- Raises a navigation lidar above a truck's roof, so that it looks over a beacon whose top is at z 2,164.
- x forward from the truck's rear end, y from the centre line, z from the floor.
- Below: a base frame, top face at z 2,083. Above: a cap plate, underside at z 2,255, carrying a levelling plate 156 mm wide. Lidar and plates weigh about 3 kg.
- Front: a flat cover, 150 wide, closes the housing at x 243 to 246. A junction box, 70 x 45 x 30, hangs on its inside.
- Rear: a scanner's bracket is held by two M5 screws at y +-31, z 2,215, on a face at x 156. Its cable enters below, at z 2,110, through a bush for a 16.5 mm hole.
- It must not sway when the truck brakes. 150 a year.

I fold one sheet into a U: a rear wall for the scanner and two side walls, 156 across, as wide as the levelling plate. The front stays open so that the sheet can be folded; the flat cover then closes it. With cover, base frame and cap welded on, the U becomes a closed box, which resists twisting far better than an open bracket.

The walls are 172 high and fill the space between base frame and cap. Inside remain 150 x 84 mm for the junction box and its plugs.

Three kilograms ask little of the steel. I choose 3 mm S235 because it welds without much distortion and stands up to knocks. Laser cutting makes the two 5.5 mm screw holes and the cable hole before bending. Four 4.5 mm holes are also cut in the right wall. Two bends of 3 mm inside radius finish it.

The part in CadQuery (millimetres):

```python
"""Pedestal."""

import cadquery as cq

ROOF_Z = 2078
PEDESTAL = (156, 246, -78, 78, 2255)
SHEET = 3

BUSH_HOLE = 16.5
PEDESTAL_WAY_Z = 2110

TILT_BRACKET_SCREWS = [(-62 / 2, 2215), (62 / 2, 2215)]

x0, x1, y0, y1, z = PEDESTAL
height = z - ROOF_Z - 5

# A bent sheet, open to the rear
inside = (
    cq.Workplane("XY", origin=(x0 + SHEET, 0, ROOF_Z + 5))
    .box(x1 - x0 - SHEET, y1 - y0 - 2 * SHEET, height, centered=(False, True, False))
    .edges("|Z and <X")
    .fillet(6 - SHEET)
)
body = (
    cq.Workplane("XY", origin=(x0, 0, ROOF_Z + 5))
    .box(x1 - x0, y1 - y0, height, centered=(False, True, False))
    .edges("|Z and <X")
    .fillet(6)
    .cut(inside)
)

# Holes in the web
front = cq.Workplane("YZ", origin=(x0, 0, 0))
body = body.cut(front.pushPoints(TILT_BRACKET_SCREWS).circle(5.5 / 2).extrude(SHEET))
body = body.cut(front.center(0, PEDESTAL_WAY_Z).circle(BUSH_HOLE / 2).extrude(SHEET))

# Holes in the right flange
body = body.cut(
    cq.Workplane("XZ", origin=(0, y0, 0))
    .pushPoints([(x0 + 18, z - down) for down in (20, 40, 135, 155)])
    .circle(4.5 / 2)
    .extrude(-SHEET)
)

result = body
```
